When a robot vacuum cleaner stops, or its dustbin is carried to the waste, dust must not fall back out of the inlet. This part shuts the inlet by itself and opens in the fan's draught.

Datum: middle of the inlet's lower edge, on the upright inner face of the bin's door.

- Inlet: 132 mm wide, 10 mm high, corners of 3 mm.
- Flat, smooth ABS round it is free for 87 mm to each side, 8 mm down and 31 mm up.
- The fan gives up to 1 kPa, drawing air and thrown grit into the bin.
- It must open without taking noticeable suction, and close without a spring or motor.
- Dry dust, hair and crumbs; several openings a day.
- One per machine, 100,000 a year.

A hinged plate would need pins that dust can jam. A sheet of PET film, 0.036 mm thick, is its own hinge and is die cut in one stroke.

It measures 136 by 23 mm, with corners of 2 mm, and overlaps the inlet by 2 mm at the sides and below. The top 6 mm are glued to the door. The glue ends 5 mm above the inlet, which leaves a strip of film to bend.

The free part weighs 136 × 17 × 0.036 mm³ × 1.38 mg/mm³ = 0.11 g, or 1.1 mN. The fan's full 1 kPa on the shut inlet pushes with 1.3 N, so the flap starts to open. But the film's stiffness resists far more than its weight. With a modulus of 4 GPa it is 4000 × 136 × 0.036³ / 12 = 2.1 N mm². To bend the film to 45°, or 0.785 rad, the draught must push at the middle of the inlet, 10 mm below the glue, with about 2 × 2.1 × 0.785 / 10² = 0.033 N. Over 132 × 10 mm² that is 0.025 kPa, a fortieth of the fan's best, so the flap takes no noticeable suction. Stiffness goes with the cube of the thickness: a film of 0.075 mm would need 0.23 kPa, nearly a quarter of the fan's best. When the fan stops, the film springs flat and hangs over the opening.

The model, in FreeCAD:

```python
"""Inlet flap, built flat about its own middle, which lies 9.5 mm above the brief's datum; y is up.

FLAP_Z counts from the floor under the robot, where the inlet's lower edge is at 30.
"""

import FreeCAD as App
import Part
from FreeCAD import Vector

INLET_X = 66
FLAP_T = 0.036  # thin enough for the fan's draught to bend
FLAP_Z = (28, 51)


def block(x, y, root, tip, r):
    """A block that spans x and y from z = root to z = tip; r rounds its corners."""
    solid = Part.makeBox(x[1] - x[0], y[1] - y[0], tip - root, Vector(x[0], y[0], root))
    corners = [e for e in solid.Edges if e.BoundBox.XLength < 0.001 and e.BoundBox.YLength < 0.001]
    return solid.makeFillet(r, corners)


def span(size, middle=0):
    return middle - size / 2, middle + size / 2


def flap_size():
    return 2 * INLET_X + 4, FLAP_Z[1] - FLAP_Z[0]


flap = block(*map(span, flap_size()), 0, FLAP_T, 2)

result = flap
Part.show(result)
```
